- Closes the left side of a laboratory centrifuge's cabinet, which holds mains wiring and a heated vessel. It must keep fingers out and come off for service.
- Datum: front lower corner of the cabinet's side, which is 483 mm long and 253 mm high.
- It bears on the edges of the front and rear walls, on a lip 26 mm high along the floor and on a flange 31 mm deep along the top, which starts 58 mm from the front.
- M4 nuts sit in lip and flange at 73, 243 and 413 mm from the front, 16 and 233 mm up.
- The cover must be earthed to the cabinet. Each of its screws has a toothed washer, 8 mm across, under its head for this.
- The lid's edge swings 3 mm above the cabinet's top.
- Load: a hand leaning on the middle, allowed at 100 N. The flange also hangs on it: at worst half of the vessel's 17 kg, 83 N.
- Wiped with water and 70% ethanol; 300 a year.

The cabinet backs this cover along all its edges but the first 58 mm of the top, so it needs no flanges of its own. A flat sheet does the job: 1.5 mm DC01 steel, laser-cut and powder coated, with no bending at all.

Its middle is unsupported over the 196 mm between the floor's lip and the top flange. A push of 100 N in its middle bends the sheet by about 0.18 x 100 x 196² / (210,000 x 1.5³) = 1.0 mm, which I accept for a cover.

The outline is the full 483 x 253 mm, flush with the cabinet and still 3 mm below the lid's edge. Its corners are rounded to 2 mm, because people handle the loose panel during service.

Six 4.5 mm holes give the M4 screws 0.25 mm of play all round. The powder coat insulates the sheet, so the toothed washers must bite through it to earth the cover; all six go back after service. The vessel's 83 N pulls in the plane of the sheet, where it is stiff.

The model, in CadQuery:

```python
"""Left panel.

The origin lies in the outer face, on the lower edge, 243 mm behind the front corner.
x runs into the cabinet, y to the rear and z up. The heights among the constants
count from the bench, 30 mm below the lower edge.
"""

import cadquery as cq

THIN = 1.5
LID_L = 480
FLOOR, DECK = 30, 283  # underside of the floor, top of the deck
FRONT = -243
REAR = LID_L / 2
LOW_ROW, HIGH_ROW, PANEL_SCREWS = FLOOR + 16, DECK - 20, (-170, 0, 170)
CLEAR = {3: 3.4, 4: 4.5, 5: 5.5}  # screw holes
LOCK_Y = -208
BOLT_Z = DECK - 22
PLUG_D = 16
release = False

part = (
    cq.Workplane("YZ")
    .center((FRONT + REAR) / 2, (DECK - FLOOR) / 2)
    .rect(REAR - FRONT, DECK - FLOOR)
    .extrude(THIN)
    .edges("|X")
    .fillet(2)
)
part = part.cut(
    cq.Workplane("YZ")
    .pushPoints([(y, z - FLOOR) for y in PANEL_SCREWS for z in (LOW_ROW, HIGH_ROW)])
    .circle(CLEAR[4] / 2)
    .extrude(THIN)
)
if release:
    part = part.cut(
        cq.Workplane("YZ")
        .center(LOCK_Y, BOLT_Z - FLOOR)
        .circle(PLUG_D / 2)
        .extrude(THIN)
    )

result = part
```
